Between a fast motor and the slower gears of a small servo runs a double gear on a fixed steel pin, 1.5 mm in diameter. 100,000 are needed a year. Heights are from the fixed boss that it runs on.

- Driven at z = 0 to 1.0 by a brass pinion: 10 teeth, module 0.3, 20°, profile shift +0.35, root diameter 2.43 mm, centre distance 9.3 mm. Reduction 5.2 to 1.
- Drives an acetal wheel at z = 1.4 to 3.2: 52 teeth, module 0.3, shift -0.35, centre distance 9.3 mm.
- Another gear rests on its top at z = 3.6 and turns the same way, about 19 times slower.
- Fixed walls stand 8.2 mm from the axis.
- Tooth forces at stall: 1.3 N in, 6 N out. Speed 2,900 rpm.
- Greased; room air of changing humidity must not jam the first mesh.

Speed is high and load low, and the driven wheel is acetal. Nylon runs well against both acetal and brass, so this gear is moulded in PA6, wheel and pinion in one piece.

Nylon swells by 0.5 to 0.8% in room air, about 0.05 mm on an 8 mm radius. The 52-tooth wheel is therefore shifted inward by 0.48 module, to 15.91 mm across the tips. Dry, its tips clear the brass pinion's root by 0.13 mm, and about half of that remains at the greatest swelling.

The wheel is 1.0 mm thick. Above it stands a 10-tooth pinion, 2.6 mm long, up to the next gear. Its root stress at stall is about 6 / (1.8 x 0.3 x 0.3) = 37 MPa, against some 45 for damp nylon. That is close, but only at stall.

The bore is 1.54 mm, with 0.04 mm of play on the pin. Three gates feed the flat underside, outside the face that rubs.

CAD program (FreeCAD, mm):

```python
"""First gear. Wheel of stage 1 under the pinion of stage 2."""

import math
import FreeCAD as App
import Part
from FreeCAD import Vector

EDGE_R = 0.2
LEAD_IN = 0.3
RUN = 0.04


class Stage:
    def __init__(self, module, pinion, wheel, pinion_shift, wheel_shift, addendum, face, backlash):
        self.module = module
        self.pinion = pinion
        self.wheel = wheel
        self.pinion_shift = pinion_shift
        self.wheel_shift = wheel_shift
        self.addendum = addendum
        self.face = face
        self.backlash = backlash


STAGE_1 = Stage(0.3, 10, 52, 0.35, -0.48, 1, 1, 0.06)  # the nylon wheel is shifted further in than its pinion is out, as room to swell in damp air
STAGE_2 = Stage(0.3, 10, 52, 0.35, -0.35, 1, 1.8, 0.06)
PRESSURE_ANGLE = 20
PINION_ADDENDUM, ROOT_CLEARANCE = 0.95, 0.3  # modules
DECK = 23.6
GAP = 0.4
GEAR_1_Z = DECK + GAP
GEAR_2_Z = GEAR_1_Z + STAGE_1.face + GAP
GEAR_3_Z = GEAR_2_Z + STAGE_2.face + GAP
PIN_D = 1.5


def polar(radius, degrees, z):
    return Vector(radius * math.cos(math.radians(degrees)), radius * math.sin(math.radians(degrees)), z)


def circles(part, *places):
    """The round edges about z at these (radius, z)."""
    return [e for e in part.Edges if isinstance(e.Curve, Part.Circle)
            and any(math.dist((e.Curve.Radius, e.Curve.Center.z), place) < 0.01 for place in places)]


def spline(points):
    curve = Part.BSplineCurve()
    curve.interpolate(points)
    return curve.toShape()


def gear_outline(stage, teeth, shift, addendum, dedendum, first_tooth, z):
    """Involute teeth with fully rounded roots; first_tooth is the angle of one tooth's middle."""
    module, angle, pitch = stage.module, math.radians(PRESSURE_ANGLE), 360 / teeth
    base = module * teeth / 2 * math.cos(angle)
    tip, root = module * (teeth / 2 + shift + addendum), module * (teeth / 2 + shift - dedendum)
    thickness = math.pi / 2 + 2 * shift * math.tan(angle) - stage.backlash / 2 / module

    def roll(radius):
        return math.acos(min(base / radius, 1))

    def half_tooth(radius):
        return math.degrees(thickness / teeth + math.tan(angle) - angle - math.tan(roll(radius)) + roll(radius))

    form = root  # where the root's arc runs into the flank without a corner
    for _ in range(10):
        half_gap = math.radians(pitch / 2 - half_tooth(form))
        slope = roll(form) + half_gap
        form = (root + form * math.sin(half_gap) * (1 - math.sin(slope)) / math.cos(slope)) / math.cos(half_gap)
    radii = [form + (tip - form) * k / 4 for k in range(5)]
    edges = []
    for middle in (first_tooth + k * pitch for k in range(teeth)):
        rising = [polar(r, middle - half_tooth(r), z) for r in radii]
        falling = [polar(r, middle + half_tooth(r), z) for r in reversed(radii)]
        edges += [spline(rising), Part.Arc(rising[-1], polar(tip, middle, z), falling[0]).toShape(), spline(falling),
                  Part.Arc(falling[-1], polar(root, middle + pitch / 2, z), polar(form, middle + pitch - half_tooth(form), z)).toShape()]
    return Part.Face(Part.Wire(edges))


def pinion_outline(stage, toward, z=0):
    """The pinion of a stage, with a tooth toward its wheel."""
    return gear_outline(stage, stage.pinion, stage.pinion_shift, PINION_ADDENDUM, stage.addendum + ROOT_CLEARANCE, toward, z)


def wheel_outline(stage, toward, z=0):
    """The wheel of a stage, with a gap toward its pinion."""
    return gear_outline(stage, stage.wheel, stage.wheel_shift, stage.addendum, PINION_ADDENDUM + ROOT_CLEARANCE, toward + 180 / stage.wheel, z)


def funnel(d):
    """The lead-in of a hole of diameter d that runs up from z = 0."""
    wide, narrow = d / 2 + LEAD_IN, d / 2 - LEAD_IN
    return Part.makeCone(wide, narrow, 2 * LEAD_IN)


face, height = STAGE_1.face, GEAR_3_Z - GEAR_1_Z
gear = wheel_outline(STAGE_1, 0).extrude(Vector(0, 0, face))
gear = gear.fuse(pinion_outline(STAGE_2, 0, face).extrude(Vector(0, 0, height - face)))
gear = gear.cut(Part.makeCylinder((PIN_D + RUN) / 2, height))
gear = gear.cut(funnel(PIN_D + RUN))
gear = gear.makeChamfer(EDGE_R, circles(gear, ((PIN_D + RUN) / 2, height)))

result = gear
Part.show(result)
```
